Leads from a folding arm enter an aircraft's hull through a channel that is open underneath. We need a stopper that closes the channel against rain and holds the leads still while the arm folds.

Seen along the channel, with the origin on the arm's axis and y up, the roof is at y = 10 and the open mouth at y = −26.5. The channel is 21.4 mm wide at the roof and 22.1 mm at the mouth. Steps before and behind leave a seat 4.9 mm long at the roof and 5.6 mm at the mouth. In the finished aircraft a 2 mm foam strip runs across the mouth under the seat, and the edge of the hull's wall squeezes it to 1.3 mm; the stopper must back it there. That edge covers the inner 2 mm of the seat's mouth. Two leads 3.4 mm thick pass at (±3.6, 0), and one of 2.4 mm at (0, −5.5). They are already in place, with plugs too large to thread through small holes. The pull is a few newtons. It must stay elastic from −20 to +40 °C. Four per aircraft make 4,000 a year.

Something pushed in by hand that seals against the roof, both sides and the foam strip, and round three leads, wants to be rubber. EPDM stands weather and stays elastic in frost.

The outline follows the channel but is larger: 24.2 mm wide at the mouth and 23.4 mm at the top, so it is squeezed by about 9% in width. It is 0.6 mm too tall for the roof and presses there too. Its lower edge is drawn 0.2 mm below the mouth, to back the foam strip. At 5 mm thick it fills the seat between the steps, which keep it from sliding along.

The holes have the leads' own diameters, and the squeeze closes them to a grip. From each hole a 0.15 mm slit runs to the top edge. The bung is pushed up from below, so the slits slip over the leads with their plugs on, and the channel's sides then press them shut. This can't be done once the channel sits in the hull, whose wall leaves only 3.6 mm of the seat's mouth free for 5 mm of rubber. The arm must be fitted and the bung pushed in first; then the foam strip is stuck across the mouth and the channel is lowered into the hull.

A flat shape can be laser-cut from sheet without a mould.

The part in build123d (millimetres):

```python
"""Cable bung. Squeezed by a tenth into the channel, between its two steps, it closes the channel and grips the leads."""

from build123d import *

ROOT_Z = 418
TUBE_D = 28
UPPER_Z = 432
BRACKET_BOTTOM = -26.5
CHEEK_Y = 11
BUNG_T = 5
BUNG_SQUEEZE = 1.1
SLIT = 0.15
LEAD_D, LEAD_PITCH, SIGNAL_D, SIGNAL_Z = 3.4, 7.2, 2.4, -5.5  # the leads in an arm
LEAD_WAYS = [(LEAD_PITCH / 2, 0, LEAD_D), (-LEAD_PITCH / 2, 0, LEAD_D), (0, SIGNAL_Z, SIGNAL_D)]
TAIL_TOP = UPPER_Z - ROOT_Z
WAY_TOP = TAIL_TOP - 4


def lead_grip(outline, ways, thickness, slit):
    """Rubber with a hole for each lead; a slit runs up from each hole, so that it slips over leads that have their plugs on; y points up."""
    with BuildPart() as part:
        with BuildSketch():
            add(outline)
            for x, y, d in ways:
                with Locations((x, y)):
                    Circle(d / 2, mode=Mode.SUBTRACT)
                    if slit:
                        Rectangle(slit, TUBE_D, align=(Align.CENTER, Align.MIN), mode=Mode.SUBTRACT)
        extrude(amount=thickness)
    return part.part


slit = SLIT

low, top, half = BRACKET_BOTTOM - 0.2, WAY_TOP + 0.6, CHEEK_Y + BUNG_SQUEEZE
with BuildSketch() as outline:
    Polygon((-half, low), (half, low), (half - 0.4, top), (0.4 - half, top), align=None)

result = lead_grip(outline.sketch, LEAD_WAYS, BUNG_T, slit)
```
